Carries a spinning, lifting mop pad and swings it out past a robot's side. Datum: the pad's axis at the motor's mounting face; x toward the pivot, z up.
- Pivot at (54.4, 0): flatted 5 mm shaft, in an 8 x 6 mm bush. The shaft draws the arm in by 50 degrees; a wall must be able to push the arm in without turning the shaft.
- Torsion spring round the pivot, 14 mm across, standing at z 12. Its leg presses with 17 N at (54.7, -14.5).
- Motor below at (31.2, -1.0): 10 mm pilot, two M2.5 screws at 17 mm.
- Gear pins: (7.6, -13.2), (19.4, -21.4), (32.4, -15.3); gears reach 11.2 mm. Lid joint at z 18.3, held by three 2.2 mm thread-forming screws at (-5.2, 14.4), (46.3, -21.8) and (10.6, -34.0).
- Output spindle: 5 mm, in an 8 x 6 mm bush.
- A 14 mm lift sleeve slides below, in a 14 x 18 x 6 mm bush whose foot is at z -24.5. Above that lies a wrap spring, 3 mm high, whose leg must not turn.
- Lift sensor, 6 x 2.4 x 6 mm, glued on beside the sleeve's bush: its back at (0, -11.8), its foot at z -24.5.
- Pad: 7 N upward, 0.28 N m. Wet. 300,000 a year.

The arm must hold gears, guide a sleeve and hang from one pivot, so I make it one moulding in PA6-GF30, with a tub round the gears whose walls are 1.5 to 2.1 mm thick.

The pad's 7 N acts 54.4 mm from the pivot: 0.38 N m. A hub 20.2 mm tall takes it between the bush at its foot and a 7 mm bearing at its top, about 14 mm apart, with some 28 N at each. Two-millimetre ribs, 12 mm high, tie the hub to the motor's seat and the spring's peg. Their tops also carry the spring.

The hub's upper bore is a D opened by 50 degrees. The shaft's flat can pull the arm in, yet the arm can move in ahead of it when a wall pushes.

Below, a tower of about 22 mm diameter reaches down to z = -24.5. It seats the sleeve's bush, and six ribs above guide the sleeve. A 3 mm keyway holds the wrap spring's leg. A flat on its side takes a lift sensor.

The model, in CadQuery:

```python
"""Mop arm."""

from math import acos, atan2, cos, degrees, dist, radians, sin, tan
import cadquery as cq

SKIN = 1.8
DRAFT, DEEP_DRAFT, LEAD_IN = 1, 0.6, 0.3
SMALL_PILOT = 1.7
SMALL_BOSS = 5
M25_CLEAR = 2.7
PRESS = 0.08  # of steel and bronze in a moulding; each such piece is also knurled or shut in
FINE, COARSE = 0.6, 0.8
PINION_Z = 12
WHEEL_Z = 36
OUTPUT_Z = 26
LEVEL, OUTPUT_FACE, FIRST_LEVEL, END_FLOAT = 3.5, 5, 2.3, 0.25
WEB_RECESS, PIN_FLOOR, PIN_LAND = 1.2, 0.6, 3.5
FINE_CD, COARSE_CD = FINE * (PINION_Z + WHEEL_Z) / 2, COARSE * (PINION_Z + OUTPUT_Z) / 2
CASE_R, ROOM_R, EAR_R, GEAR_PIN = 14, 12.2, 15.3, 2
SHAFT_D = 5
SHAFT_FLAT = 1.7
BUSH_D = 8
BUSH_L = 6
BUSH_BOSS = 12
MOTOR_PILOT = 10
MOTOR_HOLES = 17
MOP_X = 66
MOP_Y = 98
MOP_CASE_Z = 50
MOP_PIVOT = (-98, 54)
MOP_SWING = 50
SLEEVE_D = 14
TOWER_Z = 25.5
GUIDE_D = 18
GUIDE_L = 6
MOP_HUB_L = 20.2
MOP_KEY_L = 7
LIFT_SENSOR_Y = -12
WRAP_WIRE = 0.7
WRAP_TURNS = 3
WRAP_PITCH = 0.75
WRAP_HEIGHT = WRAP_TURNS * WRAP_PITCH + WRAP_WIRE


def polar(r, angle, centre=(0, 0)):
    return (centre[0] + r * cos(radians(angle)), centre[1] + r * sin(radians(angle)))


def heading(a, b):
    return degrees(atan2(b[1] - a[1], b[0] - a[0]))


def lean(height, draft=DRAFT):
    return abs(height) * tan(radians(draft))


def hull(z, *circles):
    """The outline of a belt laid round circles (centre, radius)."""
    reach = lambda c, a: c[0][0] * cos(radians(a)) + c[0][1] * sin(radians(a)) + c[1]
    outer = [max(circles, key=lambda c: reach(c, a)) for a in range(360)]
    ring = [c for c, before in zip(outer, outer[-1:] + outer) if c != before]
    normals = [
        heading(a[0], b[0]) - degrees(acos((a[1] - b[1]) / dist(a[0], b[0])))
        for a, b in zip(ring, ring[1:] + ring[:1])
    ]
    outline = cq.Workplane("XY", origin=(0, 0, z)).moveTo(*polar(ring[0][1], normals[-1], ring[0][0]))
    for (centre, r), after, start, end in zip(ring, ring[1:] + ring[:1], normals[-1:] + normals, normals):
        middle = start + (end - start) % 360 / 2
        outline = outline.threePointArc(polar(r, middle, centre), polar(r, end, centre))
        outline = outline.lineTo(*polar(after[1], end, after[0]))
    return outline.close()


def bore(at, d, z0, z1, draft=0):
    """A round d across at z0, narrowing by the draft toward z1."""
    return cq.Workplane("XY", origin=(*at, z0)).circle(d / 2).extrude(z1 - z0, taper=draft)


def post(at, d, z0, z1, draft=DRAFT):
    """A round post from z0, d across at its tip z1."""
    return bore(at, d + 2 * lean(z1 - z0, draft), z0, z1, draft)


def spun(profile, at=(0, 0)):
    """A profile of (radius, z) revolved about the upright through a point."""
    return cq.Workplane("XZ", origin=(*at, 0)).polyline(profile).close().revolve(360, (0, 0, 0), (0, 1, 0))


def seat(at, d, z0, z1):
    """A bore with a lead-in at its mouth z0."""
    r, lead = d / 2, LEAD_IN if z1 > z0 else -LEAD_IN
    return spun([(0, z0), (r + LEAD_IN, z0), (r, z0 + lead), (r, z1), (0, z1)], at)


# The output is at the origin, the motor on the outside of the wall z = 0, the lid above
gears, at = [], (0, 0)
for distance, angle, level in [(COARSE_CD, -60, 2), (FINE_CD, -35, 1), (FINE_CD, 25, 0)]:
    at = polar(distance, angle, at)
    gears.append((at, FIRST_LEVEL + level * LEVEL))
motor = polar(FINE_CD, 95, at)
motor_screws = [polar(k * MOTOR_HOLES / 2, 95 + 90, motor) for k in (1, -1)]
axes = [(0, 0), *[at for at, _ in gears], motor]
ears = [polar(EAR_R, angle, axes[k]) for k, angle in [(0, 110), (3, -25), (2, -125)]]
output_z = gears[0][1] + LEVEL
rim = output_z + OUTPUT_FACE + 2 * END_FLOAT
keeper_z = output_z - 1.4  # underside of the E-clip in the mop's case, which keeps the spindle in when a pad is pulled off

# Arm, with the peg and the ribs that carry its spring
pivot = (dist((-MOP_X, MOP_Y), MOP_PIVOT), 0)
peg, peg_d = polar(14.5, 145 - heading((-MOP_X, MOP_Y), MOP_PIVOT), pivot), 4
spring_z = 12
part = hull(0, (pivot, 5.6), (motor, 12), (peg, 3)).extrude(SKIN)
for end in (peg, polar(11, 35, motor), polar(11, -35, motor)):
    along = cq.Plane((*pivot, 0), (end[0] - pivot[0], end[1] - pivot[1], 0), (0, 0, 1))
    rib = cq.Workplane(along).rect(dist(pivot, end), 2, centered=(False, True)).extrude(spring_z, taper=DRAFT)
    part = part.union(rib)
part = (
    part.union(post(peg, peg_d, 0, spring_z + 5, DEEP_DRAFT))
    .union(post(pivot, 10, 0, MOP_HUB_L))
    .union(post(pivot, BUSH_BOSS, 0, BUSH_L + 2))
    .cut(seat(pivot, BUSH_D - PRESS, 0, BUSH_L))
    .cut(bore(pivot, SHAFT_D + 0.8, 0, MOP_HUB_L - MOP_KEY_L, DEEP_DRAFT))
)

# The bore of the arm on a flatted shaft, which drives it one way and lets it lag by the swing
key_r, key_flat = (SHAFT_D + 0.08) / 2, SHAFT_FLAT + 0.02
half = degrees(acos(key_flat / key_r))
part = part.cut(
    cq.Workplane("XY", origin=(*pivot, MOP_HUB_L - MOP_KEY_L))
    .moveTo(*polar(key_r, half))
    .threePointArc(polar(key_r, MOP_SWING / 2 + 180), polar(key_r, MOP_SWING - half))
    .lineTo(*polar(key_flat / cos(radians(MOP_SWING / 2)), MOP_SWING / 2))
    .close()
    .extrude(MOP_KEY_L)
)

# Gear case: tub and ears
part = part.union(hull(0, *[(p, CASE_R) for p in axes]).extrude(rim, taper=DRAFT))
for ear in ears:
    part = part.union(post(ear, SMALL_BOSS, 0, rim))
part = part.cut(hull(rim, *[(p, ROOM_R) for p in axes]).extrude(SKIN - rim, taper=DRAFT))

# Pin posts and motor seat on the wall of the gear case
for at, z in gears:
    top, r = z + WEB_RECESS - END_FLOAT, (GEAR_PIN + 0.05) / 2
    part = part.union(post(at, 4.4, SKIN, top)).cut(seat(at, 2 * r, top, PIN_FLOOR))
    if top > PIN_FLOOR + 2 * PIN_LAND:  # a deep seat has draft above its land
        land = PIN_FLOOR + PIN_LAND
        part = part.cut(spun([(0, top), (r + 0.08, top), (r, land), (0, land)], at))
part = part.cut(seat(motor, MOTOR_PILOT + 0.2, 0, SKIN))
for screw in motor_screws:
    part = part.cut(bore(screw, M25_CLEAR, 0, SKIN))
for ear in ears:
    part = part.cut(seat(ear, SMALL_PILOT, rim, rim - 5.5)).cut(bore(ear, 2.8, 0, rim - 7, DRAFT))

# Boss of the output's bush
shoulder = gears[0][1] - 0.3
part = (
    part.union(post((0, 0), BUSH_BOSS, SKIN, shoulder))
    .union(post((0, 0), 7.4, shoulder, keeper_z - END_FLOAT))
    .cut(seat((0, 0), BUSH_D - PRESS, 0, BUSH_L))
    .cut(bore((0, 0), SHAFT_D + 0.8, 0, output_z, DEEP_DRAFT))
)

# The tower guides the lift sleeve, below in a bush and above between ribs; the wrap spring lies between, its leg in a keyway
tower = TOWER_Z - MOP_CASE_Z
bush, ribs, guide_r = tower + GUIDE_L, tower + GUIDE_L + WRAP_HEIGHT + 0.3, (GUIDE_D - PRESS) / 2
part = part.union(
    spun(
        [
            (8.3, 0),
            (11.3, 0),
            (11, tower),
            (guide_r + LEAD_IN, tower),
            (guide_r + 0.05, tower + LEAD_IN),
            (guide_r, bush - 2),
            (guide_r, bush),
            (8.6, bush),
        ]
    )
)
part = part.union(
    cq.Workplane("XY").polarArray((6.5 + 9) / 2, 30, 360, 6).rect(9 - 6.5, 1.9).extrude(ribs, taper=DEEP_DRAFT)
)
part = part.cut(bore((0, 0), SLEEVE_D - 0.12, ribs, 0, DEEP_DRAFT))
part = part.cut(
    cq.Workplane("XY", origin=((7 + 9.8) / 2, 0, tower)).rect(9.8 - 7, 3).extrude(ribs - tower, taper=DEEP_DRAFT)
)
part = part.union(
    cq.Workplane("XY", origin=(0, (LIFT_SENSOR_Y - 9.8) / 2, 0))
    .rect(2 * 3.4, -9.8 - LIFT_SENSOR_Y)
    .extrude(tower, taper=DEEP_DRAFT)
)

result = part
```
